Background: in a swing-out centrifuge rotor, this part hangs on two pins and carries a thin sheet tray of microplates. Datum: the pin axis (y), midway between the pins, z up at rest.

Requirements:
- Pins: greased 15.9 mm journals from y ±68 to ±76, ending in flanges at ±76. Side play is 0.25 mm at each end.
- It swings freely through 90 degrees and lifts off upward by hand.
- Tray: underside at z -23, 133.2 mm long in y and 91 mm wide. Its end walls need backing. Two M3 screws at y ±45 reach 6 mm below the tray.
- At 4,500 rpm the plates press on the tray with 8.3 kN; with the carrier's own mass the pins take 18.4 kN in all.
- Nothing may reach further than 56 mm from the pin axis; the bowl floor is 58 mm below it.
- It should stand on a bench. Every gram adds load.
- Wash, ethanol, autoclave.
- 600 a year.

Its own mass loads the pins, so strength per gram decides: 7075-T6, sawn from an extruded U section, milled and anodised.

Two 9 mm ears stand 151.5 mm apart outside, which gives the side play, and back the tray's walls. Each has a 16 mm slot, closed and round at the top and open below. The load holds it on the pin, and lifting frees it. The slot flares to 22 mm to find the pin. The legs beside it, 2 x 11 x 9 mm, see 9,200 / 198 = 46 MPa.

Between the ears the bar is up to 26 mm deep and hollow from below, with two 7 mm ribs under a 4.5 mm deck. As a simple beam it sees about 170 MPa, a third of yield. Cross webs hold the M3 threads, so the ribs stay undrilled. Tapering wings widen the bed to 125 x 84 mm under the thin tray.

The flat foot is 80 mm long, for the bench. Its corners reach about 52 mm from the pins.

The part in build123d (millimetres):

```python
"""Stirrup."""

from math import radians, tan
from build123d import *

EDGE, BREAK = 1, 0.5  # chamfers on outlines, and on small edges
BLEND_R = 4  # floors of the hollows and roots of the ribs
DRILL_POINT = 140
YOKE_W = 244
HOLLOW_R = 8
SHEET_T = 2
SCREW_PITCH = 90
TRAY_SCREWS = [(0, -SCREW_PITCH / 2), (0, SCREW_PITCH / 2)]
FLOOR_DROP = 21  # swung out, the ends of the lowest plate run at a radius of 120
STIRRUP_W, STIRRUP_L, BAR_T = 38, 151.5, 12
LEAD_W, LEAD_H = 2, 4  # leads the carrier into the fork
BAR_DEPTH, FOOT_L = 26, 80  # the bar deepens to a flat foot, on which the carrier stands on the bench
RIB_T, DECK_T, WEB_T = 7, 4.5, 7  # hollow from below: two ribs, and a cross web for each screw
BAY_W, BAY_L = STIRRUP_W - 2 * RIB_T, SCREW_PITCH - WEB_T
BED_L, BED_W, WING_ROOT, WING_TIP = 125, 84, 6, 2  # two wings bear the tray's floor out to the plate's skirt
EAR_T, EAR_TOP, EAR_CORNER, CROTCH_R = 9, 25, 4, 4.1  # the tray's walls lean on the ears at speed
SLOT_W, SLOT_DEPTH, SLOT_R = 16, 11.5, 2  # through the ear and well past the pin's tip, open downward
SLOT_MOUTH, SLOT_FLARE = 22, 7
BAR_TOP = -FLOOR_DROP - SHEET_T
BAR_BOTTOM, FOOT_Z = BAR_TOP - BAR_T, BAR_TOP - BAR_DEPTH
M3_CORE, M3_THREAD, M3_DRILLED = 2.5, 7, 9


def point_length(d):
    return d / 2 / tan(radians(DRILL_POINT / 2))


def turned(profile):
    """A solid of revolution about z, from its (radius, z) corners."""
    with BuildPart() as part:
        with BuildSketch(Plane.XZ):
            Polygon(*profile, align=None)
        revolve(axis=Axis.Z)
    return part.part


def tapped_hole(d, core, thread, drilled):
    """The room of a blind tapped hole, from z = 0 downward."""
    return turned([(0, 0), (0, -drilled - point_length(core)), (core / 2, -drilled),
                   (core / 2, -thread), (d / 2, -thread), (d / 2, 0)])


def pocket(outline, depth, radius):
    """The room of a milled pocket with a rounded floor, from z = 0 upward."""
    with BuildPart() as room:
        extrude(outline, depth, dir=(0, 0, 1))
        fillet(room.edges().group_by(Axis.Z)[-1], radius)
    return room.part


def corners(sketch, x, y_from=0, y_to=YOKE_W):
    """The corners of a symmetric sketch at +-x, between two distances from the x axis."""
    return [v for v in sketch.vertices() if abs(abs(v.X) - x) < 0.01 and y_from - 0.01 < abs(v.Y) < y_to + 0.01]


def stirrup_outline():
    outer, inner = STIRRUP_L / 2, STIRRUP_L / 2 - EAR_T
    with BuildSketch() as side:
        Polygon((0, FOOT_Z), (FOOT_L / 2, FOOT_Z), (outer - LEAD_W, BAR_BOTTOM), (outer, BAR_BOTTOM + LEAD_H),
                (outer, EAR_TOP), (inner, EAR_TOP), (inner, BAR_TOP), (0, BAR_TOP), align=None)
        mirror(about=Plane.YZ)
        fillet(corners(side, inner, y_to=-BAR_TOP), CROTCH_R)
    return side.sketch


def slot_outline():
    """A round seat for the pin, and a slot that flares out between the ribs."""
    r, mouth = SLOT_W / 2, SLOT_MOUTH / 2
    with BuildSketch() as slot:
        Polygon((0, 0), (0, FOOT_Z), (mouth, FOOT_Z), (mouth, BAR_TOP - SLOT_FLARE), (r, BAR_TOP), (r, 0), align=None)
        mirror(about=Plane.YZ)
        Circle(r)
    return slot.sketch


side, outline, seat = STIRRUP_W / 2, stirrup_outline(), slot_outline()
bay = pocket(RectangleRounded(BAY_W, BAY_L, HOLLOW_R), BAR_DEPTH - DECK_T, BLEND_R)
slot = pocket(seat, SLOT_DEPTH, SLOT_R) + extrude(offset(seat, BREAK, kind=Kind.INTERSECTION), EDGE, taper=45)
thread = tapped_hole(3, M3_CORE, M3_THREAD, M3_DRILLED)
with BuildPart() as stirrup:
    extrude(Plane.YZ * outline, BED_W / 2, both=True)
    with BuildSketch(Plane.XZ) as section:  # the wings' undersides
        Polygon((0, FOOT_Z), (side, FOOT_Z), (side, BAR_TOP - WING_ROOT), (BED_W / 2, BAR_TOP - WING_TIP),
                (BED_W / 2, EAR_TOP), (0, EAR_TOP), align=None)
        mirror(about=Plane.YZ)
        fillet(corners(section, side, y_to=WING_ROOT - BAR_TOP), BLEND_R)
    extrude(amount=STIRRUP_L, both=True, mode=Mode.INTERSECT)
    with BuildSketch() as plan:  # the wings' ends
        Rectangle(BED_W, BED_L)
        Rectangle(STIRRUP_W, STIRRUP_L)
        fillet(corners(plan, side, y_to=BED_L / 2), BLEND_R)
    extrude(amount=STIRRUP_L, both=True, mode=Mode.INTERSECT)
    flanks = stirrup.faces().filter_by(Plane.YZ).filter_by_position(Axis.X, -side - EDGE, side + EDGE)
    chamfer([e for e in flanks.edges() if abs(e.center().Y) > STIRRUP_L / 2 - LEAD_W or e.center().Z < BAR_BOTTOM], EDGE)
    with BuildSketch(Plane.XZ):  # the ears' top corners
        with Locations((-side, EAR_TOP), (side, EAR_TOP)):
            RegularPolygon(EAR_CORNER, 4)
    extrude(amount=STIRRUP_L / 2, both=True, mode=Mode.SUBTRACT)
    with Locations((0, 0, FOOT_Z)), GridLocations(0, SCREW_PITCH, 1, 3):
        add(bay, mode=Mode.SUBTRACT)
    with PolarLocations(0, 2), Locations(Plane.XZ.offset(-STIRRUP_L / 2)):
        add(slot, mode=Mode.SUBTRACT)
    with Locations(Plane.XY.offset(BAR_TOP)), Locations(*TRAY_SCREWS):
        add(thread, mode=Mode.SUBTRACT)

result = stirrup.part
```
